Liquid nitrogen reaches the trap's cold pot through an upright tube, which also carries half the pot. We need 40 of these a year.

All heights are from the top of the pot's lid.
- **Pot:** the lid is 2 mm thick with a Ø12 hole, and the tube is welded into it. The pot's floor is at −50 mm. Vapour leaves by a second tube, which ends in the lid 42 mm away.
- **Cap:** a 2 mm plate with a Ø12 hole, its underside at +98.8 mm, is welded to the tube. It may be near room temperature while the pot is cold.
- **Supply:** a compression union for 12 mm tube, with its mouth at +104 mm and its inner stop at +122 mm.

Between lid and cap the tube stands in vacuum, with air pressure inside. Keep the heat it conducts to the pot near 1 W. The full pot weighs about 11 N, and its centre is 46 mm to the side of both tubes.

This tube is a pipe, a hanger and a heat leak at once, and the wall decides how it does on all three. I take 12 mm tube of 304 with a 1 mm wall. Stainless conducts poorly and stays tough when cold.

Its section is π/4 · (12² − 10²) = 34.6 mm². Over the 99 mm between lid and cap it conducts 34.6 · 0.012 · 220/99 = 0.9 W. A 2 mm wall would let in 1.7 W.

As a hanger it is still strong enough. Half the pot's moment is 11 · 46/2 = 253 N mm, or 253/88 = 2.9 MPa.

It is sawn to 162 mm, from the union's stop down to 40 mm below the lid's top. The liquid thus enters low in the pot, away from the vapour's way out in the lid. The 10 mm left above the floor gives an opening of π · 10 · 10 = 314 mm² round the end, four times the tube's bore, so the flow is not choked.

CAD program (CadQuery, mm):

```python
"""Pot fill tube. From its union down into the pot: the fill tube ends near the floor, the boil-off tube in the lid.
z = 0 is the tube's lower end, 40 below the top of the pot's lid. POT_Z (the pot's underside) and UNION_Z (the union's middle)
are heights above the bench."""

import cadquery as cq

TUBE_WALL = 1
POT_TUBE_D = 12
POT_Z = 70
POT_H = 52
FILL_DIP = 40
UNION_Z = 246
UNION_STOP = 2

dip = FILL_DIP
bore = POT_TUBE_D - 2 * TUBE_WALL
d = POT_TUBE_D
length = UNION_Z - UNION_STOP - POT_Z - POT_H + dip

result = cq.Workplane("XY").circle(d / 2).circle(bore / 2).extrude(length)
```
